The front half of a drone camera's housing holds the lens and sensor board and hangs the camera on its tilt axis. Datum: the middle of that axis, x along it, y rearward. Yoke cheeks stand at x = ±11.9 mm and the yoke's back at y = 13.5; the camera tilts through 150 degrees between them. Two stops on the yoke's back, about 6 mm above the axis and beyond x = ±10.2, reach forward to y = 8.6 and catch the camera's front edge when a hand turns it far past that range. On one side enters a motor shaft 3.0 mm in diameter with a flat, on the other a hollow 4.5 mm pin; both are pressed in and stop on shoulders at x = ±11.2. The motor gives up to 3 mN m. The sensor board, 17 x 14 mm, has its front face at y = 3.2, screws at (6.3, 5.0) and (-6.3, -5.0) in x and z, and a 9.6 mm lens barrel. A bezel of 20.8 x 18.6 mm is glued on the front. A rear half meets this one at y = 3.3. Sixty thousand a year are needed.

Room between the cheeks sets the width: 22.8 mm leaves 0.5 mm on each side. The front face is at y = -8.4 and its edge swings on a radius of 12.8 mm, so it passes the yoke's back at any tilt and meets only the stops, well outside the 150 degrees. I mould the shell in ABS from a polished cavity, with 1.2 mm walls; the face keeps 1.0 mm behind a 0.2 mm recess that places the bezel. Inside, a solid pad on each side gives the shaft and pin seats 2.6 mm long, with spot faces for the shoulders that centre the camera. A pin on a slide forms each seat. The shaft's flat carries the torque, so the fit only has to hold the parts in. The brief has them pressed in, but a fit 0.06 mm tight would strain the ABS by 1.3 % at the 4.5 mm pin and 2 % at the 3.0 mm shaft, which is well over the 0.5 to 1 % that it bears for years, so the seats would be likely to crack. A press of 0.5 % would be 0.015 mm on the shaft, finer than a moulded hole holds. I depart from the brief there: the holes are 4.52 and 3.02 mm, a slip fit, and epoxy on pin and shaft holds them in and takes up the play at the flat. It goes on as a thin film, because the pin reaches its seat through a bearing with only 0.25 mm to spare all round. The bonded seats still have to be tested for cracks. Two bosses rise from the face to y = 3.2 and hold the sensor board square to the 9.8 mm lens hole.

The part in build123d (millimetres):

```python
"""Camera shell."""

import math
from functools import cache
from build123d import *

WALL = 1.0
DRAFT = 0.7  # ribs, bosses and inner walls
SMALL_PILOT = 1.1
SMALL_BOSS = 3.1
CAMERA_WAIST = (22.8, 21.0, 5.0)
CAMERA_FACE = (21.8, 19.6, 4.9)
FACE_Y = -8.4
BEZEL = (20.8, 18.6, 4.4)
BEZEL_SINK = 0.2
LENS_D = 9.6
SENSOR_Y = 3.2
SENSOR_SCREW_AT = (6.3, 5.0)
TILT_SHAFT = 3.0
TILT_FLAT = 1.1
TILT_HUB = 4.0
TRUNNION_X, TRUNNION_LONG, TRUNNION_PLAY = 11.2, 2.6, 0.02  # the shoulders that centre the camera, and the seats behind them, a slip fit for epoxy
IDLER_D = 4.97
IDLER_SHANK = 4.5


def tan(degrees):
    return math.tan(math.radians(degrees))


def rect(x0, x1, y0, y1, r=0):
    return [(x0, y0, r), (x1, y0, r), (x1, y1, r), (x0, y1, r)]


def centred(w, h, r=0, at=(0, 0)):
    return rect(at[0] - w / 2, at[0] + w / 2, at[1] - h / 2, at[1] + h / 2, r)


def outline(corners, z=0.0, inset=0.0):
    """The closed wire through rounded corners at height z, moved inward by inset."""
    points = [Vector(c[0], c[1], z) for c in corners]
    hand = math.copysign(1, sum(a.cross(b).Z for a, b in zip(points, points[1:] + points[:1])))
    bends = []
    for k, corner in enumerate(corners):
        come, go = (points[k] - points[k - 1]).normalized(), (points[(k + 1) % len(points)] - points[k]).normalized()
        turn = math.atan2(come.cross(go).Z, come.dot(go)) * hand
        inward = Vector(-come.Y - go.Y, come.X + go.X).normalized() * hand
        tip = points[k] + inward * (inset / math.cos(turn / 2))
        r = max(corner[2] - inset * math.copysign(1, turn), 0.15) if len(corner) > 2 and corner[2] else 0
        reach, sag = r * abs(math.tan(turn / 2)), math.copysign(r / math.cos(turn / 2) - r, turn)
        bends.append((tip - come * reach, tip + inward * sag, tip + go * reach))
    edges = []
    for bend, following in zip(bends, bends[1:] + bends[:1]):
        if (bend[2] - bend[0]).length > 1e-6:
            edges.append(Edge.make_three_point_arc(*bend))
        if (following[0] - bend[2]).length > 1e-6:
            edges.append(Edge.make_line(bend[2], following[0]))
    return Wire(edges)


def lofted(*sections, plane=Plane.XY):
    """A ruled loft through sections (corners, height, inset)."""
    return Solid.make_loft([outline(*s) for s in sections], ruled=True).transform_shape(plane.reverse_transform)


def prism(corners, z0, z1, draft=DRAFT, inset=0.0, plane=Plane.XY):
    """An extrusion that has the outline at z0 and narrows by draft toward z1."""
    if draft:
        return lofted((corners, z0, inset), (corners, z1, inset + abs(z1 - z0) * tan(draft)), plane=plane)
    return Solid.extrude(Face(outline(corners, z0, inset)), (0, 0, z1 - z0)).transform_shape(plane.reverse_transform)


def prism_y(corners, y0, y1, draft=DRAFT, inset=0.0):
    return prism(corners, -y0, -y1, draft, inset, Plane.XZ)


def block(x0, x1, y0, y1, z0, z1):
    return prism(rect(x0, x1, y0, y1), z0, z1, 0)


def pin(d, z0, z1, at=(0, 0), draft=DRAFT, plane=Plane.XY):
    """A boss or core pin of diameter d at z0 that narrows by draft toward z1."""
    long = abs(z1 - z0)
    foot = Plane(plane.from_local_coords((*at, z0)), plane.x_dir, plane.z_dir * (z1 - z0))
    return Solid.make_cone(d / 2, d / 2 - long * tan(draft), long, foot) if draft else Solid.make_cylinder(d / 2, long, foot)


def pin_y(d, y0, y1, at=(0, 0), draft=DRAFT):
    return pin(d, -y0, -y1, at, draft, Plane.XZ)


def pin_x(d, x0, x1, at=(0, 0), draft=DRAFT):
    return pin(d, x0, x1, at, draft, Plane.YZ)


def bore(d, z0, z1, at=(0, 0), plane=Plane.XY):
    return pin(d, z0, z1, at, 0, plane)


def pair(*shapes):
    """Features of the left side, with their mirror images."""
    return [*shapes, *(s.mirror(Plane.YZ) for s in shapes)]


def join(*shapes):
    for shape in shapes:
        add(shape)


def cut(*shapes):
    for shape in shapes:
        add(shape, mode=Mode.SUBTRACT)


SIDES = (1, -1)
SENSOR_SCREWS = [(s * SENSOR_SCREW_AT[0], s * SENSOR_SCREW_AT[1]) for s in SIDES]
CAMERA_SPLIT = 3.3


def camera_half(end, y, wall=0.0):
    """From the camera's waist to its face or back at y; with wall, the room inside."""
    way = math.copysign(1, y - CAMERA_SPLIT)
    sections = [(centred(*CAMERA_WAIST), -CAMERA_SPLIT, wall), (centred(*end), way * (wall or 0.6) - y, wall)]
    if way < 0:
        sections[1:1] = [(centred(*CAMERA_WAIST), CAMERA_SPLIT + 0.8, wall + 0.1)]
    return lofted(*sections, *([] if wall else [(centred(*end), -y, 0.15)]), plane=Plane.XZ)


def tilt_shaft(x0, x1, grow=0.0):
    """The tilt motor's shaft with its flat."""
    return bore(TILT_SHAFT + 2 * grow, x0, x1, plane=Plane.YZ) & block(x0, x1, -3, 3, -3, TILT_FLAT + grow)


def trunnion_seats(reach):
    """The bonded seats of the tilt shaft and the idler pin, each with the spot face that its shoulder stops on."""
    inner = TRUNNION_X - TRUNNION_LONG - 0.3
    return (tilt_shaft(inner, reach, TRUNNION_PLAY / 2) + pin_x(TILT_HUB + 0.3, TRUNNION_X, reach, draft=0),
            pin_x(IDLER_SHANK + TRUNNION_PLAY, -inner, -reach, draft=0) + pin_x(IDLER_D + 0.2, -TRUNNION_X, -reach, draft=0))


@cache
def make_camera_shell():
    half = CAMERA_WAIST[0] / 2
    with BuildPart() as part:
        join(camera_half(CAMERA_FACE, FACE_Y))
        cut(camera_half(CAMERA_FACE, FACE_Y, WALL + BEZEL_SINK))
        cut(prism_y(centred(*BEZEL), FACE_Y - 1, FACE_Y + BEZEL_SINK, 0, -0.05), bore(LENS_D + 0.2, 0, 1 - FACE_Y, plane=Plane.XZ))
        # seats of the tilt shaft and the idler pin, and the sensor board's bosses
        pad = prism_y(rect(TRUNNION_X - TRUNNION_LONG - 0.1, half, -3.6, 3.6), FACE_Y, CAMERA_SPLIT) & camera_half(CAMERA_FACE, FACE_Y, 0.5)
        join(*pair(pad))
        cut(*trunnion_seats(half + 1))
        for at in SENSOR_SCREWS:
            join(pin_y(SMALL_BOSS + 0.2, FACE_Y + 0.6, SENSOR_Y, at))
            cut(pin_y(SMALL_PILOT + 0.04, SENSOR_Y + 0.1, SENSOR_Y - 5, at))
    return part.part


result = make_camera_shell()
```
